Sixty times a year we need the adapter between a drone's thin mast and the satellite receiver on top of it. The mast is a tube with a 10.9 mm bore that ends at z = 0. The receiver weighs 70 g, has its flat base at z = 18 mm, and takes two M3 screws from below, 13 mm either side of the centre. Its 3 mm cable leaves at the centre and runs down the mast, where a silicone seal, 6 mm across and 6 mm long, must stop rain from following it. An 8 g landing puts about 6 N on the joint.

With 6 N to carry and 60 a year to make, there is no case for a mould. Nylon powder printing gives the forked shape in one piece, and PA12 stands the weather and doesn't shield the receiver.

A spigot, 10.6 mm across and 14 mm long, is glued into the mast. Above it the stem spreads from 13 to 24 mm and ends in a disc, 36 mm across and 2.5 mm thick, under the receiver. The stem is only 13 mm deep, so the two screw heads and their key pass in front of and behind it.

A window through the stem leaves two legs and lets water drain before it reaches the mast. In its floor, a 5.6 mm seat squeezes the 6 mm seal round the cable. A 4 mm bore carries the cable on down.

CAD program (build123d, mm):

```python
"""Mast head."""

from collections import namedtuple
from build123d import *

DOWN = (0, 0, -1)
PITCH = {3: 0.5, 4: 0.7, 5: 0.8, 6: 1.0, 8: 1.25, 10: 1.0}  # ISO coarse; M10 fine
CLEAR = {3: 3.4, 4: 4.5, 5: 5.5, 6: 6.6, 8: 8.5}
BOND = 0.3  # glue gap on a diameter, more than drawn tube strays
Holes = namedtuple("Holes", "points way d depth kind sink", defaults=("plain", 0))


def grid(xs, ys, z=0.0):
    return [(x, y, z) for x in xs for y in ys]


def both(value):
    return (-value, value)


def level(points, z):
    return [(p[0], p[1], z) for p in points]


MAST_D = 12.7
MAST_WALL = 0.9
MAST_TOP = 95
PUCK_Z = 113
MAST_SEAL = (6, 3, 6)
MAST_SEAL_SEAT = 5.6
HEAD_FLOOR = 3
PUCK_SCREWS = grid((0,), both(13))


def rod(point, way, d, length, mode=Mode.ADD):
    """A cylinder from a point along a direction, in the piece that is being built."""
    with Locations(Plane(point, z_dir=way)):
        Cylinder(d / 2, length, align=(Align.CENTER, Align.CENTER, Align.MIN), mode=mode)


def drill(*rows):
    """Threads stand at their major diameter; a blind one has three pitches of tap drill under it."""
    for row in rows:
        with Locations(*[Plane(point, z_dir=-Vector(row.way)) for point in row.points]):
            top = (Align.CENTER, Align.CENTER, Align.MAX)
            Cylinder(row.d / 2, row.depth, align=top, mode=Mode.SUBTRACT)
            if row.kind == "blind":
                Cylinder((row.d - PITCH[row.d]) / 2, row.depth + 3 * PITCH[row.d], align=top, mode=Mode.SUBTRACT)
            if row.sink:
                Cone(row.d / 2, row.sink / 2, (row.sink - row.d) / 2, align=top, mode=Mode.SUBTRACT)


height = PUCK_Z - MAST_TOP
with BuildPart() as part:
    with BuildSketch(Plane.XZ):
        Polygon((-6.5, 0), (6.5, 0), (12, height - 2), (-12, height - 2), align=None)
        Polygon((-3, HEAD_FLOOR), (3, HEAD_FLOOR), (7.5, height - 2), (-7.5, height - 2), align=None, mode=Mode.SUBTRACT)
    extrude(amount=6.5, both=True)
    rod((0, 0, height), DOWN, 36, 2.5)
    rod((0, 0, 0), DOWN, MAST_D - 2 * MAST_WALL - BOND, 14)
    drill(Holes([(0, 0, height)], DOWN, 4, height + 14), Holes([(0, 0, height)], DOWN, MAST_SEAL_SEAT, height - HEAD_FLOOR + MAST_SEAL[2]), Holes(level(PUCK_SCREWS, height), DOWN, CLEAR[3], 2.5))

result = part.part
```
